Please design the arm that carries one motor of a quadcopter. The same part must serve all four corners, two of them upside down, so we need 20,000 a year.

Datum is the motor axis, with x outward along the arm. The motor takes four M3 screws on a 16 or 19 mm circle, and its shaft clip needs a 7 mm hole. At the body two M3 screws pass through at (-118.1, 8.3) and (-116.3, -4.0). Two plates 5 mm apart grip the arm inboard of x = -109. The opposite arm's foot meets this one at the craft's centre plane, x cos 35° − y sin 35° = −111.5.

The motor lifts 20 N and may rise 2 mm at most; a crash brings 100 N. Four arms together should stay under 65 g. Motor wires lie along the arm. The shop cannot yet cut carbon-fibre sheet; fit-check sets may come first.

Stiffness decides the material. In 5 mm carbon-epoxy, with a shank 11.3 mm wide at the neck and 13.4 mm at the root, the motor rises 20 × 109³ / (3 × 55,000 × 133) = 1.2 mm. Phenolic laminate is about seven times softer, so it serves for the fit-check set only. A 100 N crash load gives 100 × 109 / (13.4 × 5² / 6) = 195 MPa, against 550 MPa for the carbon sheet.

The arm is routed flat, with fibres along the shank. Both faces get the same 0.3 mm chamfers and the same lead-ins at the root screws, so it works either way up. The chamfer also spares the motor wires.

Four radial slots cover both bolt circles, round a 7.5 mm middle hole. The pad reaches 26 mm outward from the motor axis, with a window to lighten it. The foot ends in a short flat, 0.05 mm shy of the centre plane, where a swivelling neighbour stops.

The part in FreeCAD (millimetres):

```python
"""Arm."""

import math
import FreeCAD as App
import Part
from FreeCAD import Vector

ARM_T = 5
EDGE = 0.3  # chamfer on both faces of every outline
M3_CLEAR = 3.2
MOUTH_D = M3_CLEAR + 2 * EDGE  # lead-in where a plate drops over a screw
MOTOR = (111.5, 96.5)
ARM_ANGLE = 35  # from the cross axis
POST = (10, 35.5)  # inner arm screw and short standoff
NUT = (18.5, 26.5)  # outer arm screw
NUT_LOBE = [(5, 30.6, 4), (19.1, 20.5, 2), (22.8, 24.3, 3)]
MOTOR_CIRCLES = (16, 19)  # standard M3 bolt circles of 22xx to 28xx motors
SHAFT_HOLE = 7.5
FOOT_GAP = 0.1  # between the left and right foot; they meet before an arm can swivel far
ARM_TIP = (27.4, 0, 2.5)
ARM_PAD = [(21.5, 6, 20), (10.6, 8.9, 2), (8.5, 11.3, 1.5), (3.6, 10.5, 2), (1.6, 8.3, 2), (-1.4, 8.3, 2), (-3.3, 10.5, 2), (-7.4, 11.3, 1.5), (-13.3, 5.65, 5)]
ARM_FOOT = [(20, 40.7, 3), (10.5, 40.7, 4), (4.5, 37.7, 3), (FOOT_GAP / 2, 37.4, 0.5), (FOOT_GAP / 2, 31.1, 0.5), *NUT_LOBE, (24, 27, 4)]
ARM_WINDOW = [(9.8, 0, 1.2), (13.4, 3.1, 1.5), (19.7, 1.1, 1.1)]


def on_arm(x, y):
    """A place of the frame in the coordinates of the rear left arm."""
    turn = App.Rotation(Vector(0, 0, 1), -ARM_ANGLE)
    spot = turn.multVec(Vector(x - MOTOR[0], y - MOTOR[1], 0))
    return spot.x, spot.y


def contour(corners):
    """A face inside corners (x, y, radius): straight lines, and an arc in each corner."""
    spots = [Vector(x, y, 0) for x, y, _ in corners]
    turns = []
    for k, (_, _, radius) in enumerate(corners):
        back = (spots[k - 1] - spots[k]).normalize()
        ahead = (spots[(k + 1) % len(spots)] - spots[k]).normalize()
        half = back.getAngle(ahead) / 2
        leg = radius / math.tan(half)
        middle = spots[k] + (back + ahead).normalize() * (radius / math.sin(half) - radius)
        turns.append((spots[k] + back * leg, middle, spots[k] + ahead * leg))
    edges = []
    for k, (start, middle, end) in enumerate(turns):
        edges.append(Part.LineSegment(turns[k - 1][2], start).toShape())
        edges.append(Part.Arc(start, middle, end).toShape())
    return Part.Face(Part.Wire(edges))


def rims(plate):
    """The edges of both faces of a plate."""
    return [e for e in plate.Edges if abs(e.CenterOfMass.z - ARM_T / 2) > EDGE]


up = Vector(0, 0, ARM_T)

foot = [(*on_arm(x, y), r) for x, y, r in ARM_FOOT]
arm = contour([ARM_TIP, *ARM_PAD, *foot, *[(x, -y, r) for x, y, r in reversed(ARM_PAD)]]).extrude(up)
arm = arm.makeChamfer(EDGE, rims(arm))

cuts = [Part.makeCylinder(SHAFT_HOLE / 2, ARM_T)]

inner, outer = MOTOR_CIRCLES[0] / 2, MOTOR_CIRCLES[1] / 2
r = M3_CLEAR / 2
slot = Part.Face(Part.Wire([
    Part.LineSegment(Vector(inner, -r, 0), Vector(outer, -r, 0)).toShape(),
    Part.Arc(Vector(outer, -r, 0), Vector(outer + r, 0, 0), Vector(outer, r, 0)).toShape(),
    Part.LineSegment(Vector(outer, r, 0), Vector(inner, r, 0)).toShape(),
    Part.Arc(Vector(inner, r, 0), Vector(inner - r, 0, 0), Vector(inner, -r, 0)).toShape(),
])).extrude(up)
for angle in (45, 135, 225, 315):
    cuts.append(slot.rotated(Vector(0, 0, 0), Vector(0, 0, 1), angle))

cuts.append(contour(ARM_WINDOW + [(x, -y, r) for x, y, r in reversed(ARM_WINDOW) if y]).extrude(up))

screws = [on_arm(*POST), on_arm(*NUT)]
for x, y in screws:
    cuts.append(Part.makeCylinder(M3_CLEAR / 2, ARM_T, Vector(x, y, 0)))
    cuts.append(Part.makeCone(MOUTH_D / 2, M3_CLEAR / 2, EDGE, Vector(x, y, 0)))
    cuts.append(Part.makeCone(M3_CLEAR / 2, MOUTH_D / 2, EDGE, Vector(x, y, ARM_T - EDGE)))

result = arm.cut(cuts)
Part.show(result)
```
